A vacuum gripper hangs below a robot's tool flange, and this part connects them, with 108 mm between the two faces. The upper face is ISO 9409-1-50-4-M6: four M6 threads on a 50 mm circle, a 31.5 mm recess 6.2 mm deep, and a 6 mm dowel on the same circle, midway between two threads.

The gripper's roof is 6 mm thick. Four M6 x 16 screws come up through it and a 1 mm seal, also on a 50 mm circle but turned 45° from the upper four. An air tube crosses the gripper nearby, so keep within 80 mm diameter. Gripper and carton weigh 25 kg, and the wrist can apply 105 N m. One goes on each of 150 robots a year.

Two bolted faces and a bending load between them suggest a spool. I turn it from 6061 bar, part it off and drill both ends in jigs.

The waist is 30 mm across. At 105 N m its stress is 105,000 / 2,650 = 40 MPa, low for this alloy. It also leaves 5 mm beside the heads of the upper screws, which have to go in between the flanges.

Those screws would be out of reach behind the lower flange. It therefore has four 11 mm holes in line with them, wide enough for a 10 mm screw head and its driver. The lower threads fall between these holes. Their flange is 10 mm thick, and the gripper's screws use 9 mm of it.

A 4 mm spigot centres the stem in the recess. The dowel hole is 6.1 mm, so the pin sets the angle without fighting the spigot.

The part in build123d (millimetres):

```python
"""Gripper stem."""

import math
from build123d import *

TOOL_CIRCLE, TOOL_PILOT, TOOL_RECESS, TOOL_PIN = 25, 31.5, 15.75, 6  # ISO 9409-1-50-4-M6
STEM_L, STEM_D, STEM_FLANGE = 108, 30, 10
DOWN = (Align.CENTER, Align.CENTER, Align.MAX)
CLEAR = {3: 3.4, 4: 4.5, 5: 5.5, 6: 6.6, 8: 9, 10: 11, 12: 13.5}
FLIP = Rot(180, 0, 0)


def at_angles(r, angles, z=0, turn=Rot()):
    return [Rot(0, 0, a) * Pos(r, 0, z) * turn for a in angles]


def on_circle(r, count, z=0, turn=Rot()):
    return at_angles(r, [(k + 0.5) * 360 / count for k in range(count)], z, turn)


def broken(profile):
    """A corner (r, z, c) becomes a chamfer of c."""
    points = []
    for k, (r, z, *c) in enumerate(profile):
        for other in (profile[k - 1], profile[(k + 1) % len(profile)]) if c else ():
            share = c[0] / math.dist((r, z), other[:2])
            points.append((r + (other[0] - r) * share, z + (other[1] - z) * share))
        points += [] if c else [(r, z)]
    return points


def outline(points, plane=Plane.XY):
    with BuildSketch(plane) as sketch:
        Polygon(*broken(points), align=None)
    return sketch.sketch


def turn_round(profile, mode=Mode.ADD):
    revolve(outline(profile, Plane.XZ), Axis.Z, mode=mode)


def drill(places, d, depth):
    with Locations(*places):
        Cylinder(d / 2, depth, align=DOWN, mode=Mode.SUBTRACT)


def stem_profile():
    r, z = STEM_D / 2, STEM_FLANGE - STEM_L
    return [(0, -STEM_L), (35, -STEM_L), (35, z), (r, z), (r, -STEM_FLANGE), (TOOL_PILOT, -STEM_FLANGE), (TOOL_PILOT, 0, 0.5), (TOOL_RECESS - 0.02, 0), (TOOL_RECESS - 0.02, 4, 0.8), (0, 4)]


def stem_bolts(z, turn=Rot()):
    return at_angles(TOOL_CIRCLE, (0, 90, 180, 270), z, turn)


with BuildPart() as part:
    turn_round(stem_profile())
    drill(on_circle(TOOL_CIRCLE, 4), CLEAR[6], STEM_FLANGE)
    drill(at_angles(TOOL_CIRCLE, [90]), TOOL_PIN + 0.1, STEM_FLANGE)
    drill(on_circle(TOOL_CIRCLE, 4, -STEM_L, FLIP), 11, STEM_FLANGE)  # the driver's way to the upper screws
    drill(stem_bolts(-STEM_L, FLIP), 6, STEM_FLANGE)

result = part.part
```
